Design the left side wall of a delivery robot's base. It is seen by guests, knocked by chairs, and carries part of the load above.

Datum: x to the robot's left, y rearward from mid-length, z up from the floor.
- Front and rear panels: outer faces at y ∓270, edges at x 133.2, to be joined without a visible step. From z 97 to 199 the front is a removable door instead, in the same plane, with its edges at x 132.7.
- Horizontal plates inside end at x 178.4. Their corners slope from y ±245 there to x 133.6, y ±268.4, and are rounded at 5.9 on the side.
- The top plate's upper face is at z 350. The floor plate is screwed to the base, not welded, and ends at x 177.5. Its underside is at z 100, and its edge must be hidden.
- A laser scanner looks out between z 199 and 248, everywhere forward of y −28.
- Load: 820 N down on the top edge, about half of it near each end, as the tower's feet stand at y ±247.
- Mopped floors.
- 1,000 a year.

A long wall with two sloping ends suits one folded sheet: 1.52 mm DC01, laser-cut, bent twice, then welded, ground and painted with the base.

The outline follows the inner plates with 0.1 mm to spare for welding. The two bends turn 62° at an inside radius of 6 mm, which matches the plates' corners and leaves no sharp edge for chairs and shins. The ends meet the panels at their corners, where the seam can be ground. Only the front end below the slot stays free: it borders the door with a gap of 0.6 mm, and its cut edge is deburred.

The wall runs from z 97, which hides the floor plate, to z 350. The scanner's slot is cut in from the front edge back to y −28, and leaves a band 102 mm high above and below.

Load doesn't set the gauge: behind the slot, 274 mm of sheet carries 820 N at about 2 MPa, or 7 MPa at the slot's end with bending, as the load is centred 109 mm ahead of that sheet's middle. The band above the slot carries 410 N at 219 mm ahead of the slot's end. Even as a cantilever on its own it sees 34 MPa, and DC01 yields at 140 MPa or more. Dents and welding do.

The part in CadQuery (millimetres):

```python
"""Left shell. z = 0 is its lower edge, 97 mm above the floor."""

import cadquery as cq

SHELL = 1.52
HALF_W, HALF_L = 180, 270
NOSE_X, SIDE_Y = HALF_W - 46, HALF_L - 24
CORNER_R = 6
SKIRT_Z, RIM_Z = 97, 350
SLOT_Z0, SLOT_Z1, SLOT_END = 199, 248, -28


def shifted(points, by):
    """A polyline moved to its left, with mitred corners."""
    ways = [(cq.Vector(b) - cq.Vector(a)).normalized() for a, b in zip(points, points[1:])]
    lefts = [cq.Vector(-w.y, w.x) for w in ways]
    moved = [
        cq.Vector(p) + (a + b) * (by / (1 + a.dot(b)))
        for p, a, b in zip(points, lefts[:1] + lefts, lefts + lefts[-1:])
    ]
    return [(p.x, p.y) for p in moved]


half = [(NOSE_X, -HALF_L), (HALF_W, -SIDE_Y), (HALF_W, SIDE_Y), (NOSE_X, HALF_L)]

slot = (
    cq.Workplane("XY", origin=(0, SLOT_END - HALF_L, SLOT_Z0 - SKIRT_Z))
    .box(HALF_W + 1, HALF_L, SLOT_Z1 - SLOT_Z0, centered=False)
)

shell = (
    cq.Workplane("XY")
    .polyline(half + shifted(half, SHELL)[::-1])
    .close()
    .extrude(RIM_Z - SKIRT_Z)
    .edges("|Z and >>X[-2]").fillet(CORNER_R)
    .edges("|Z and >X").fillet(CORNER_R + SHELL)
    .cut(slot)
)

result = shell
```
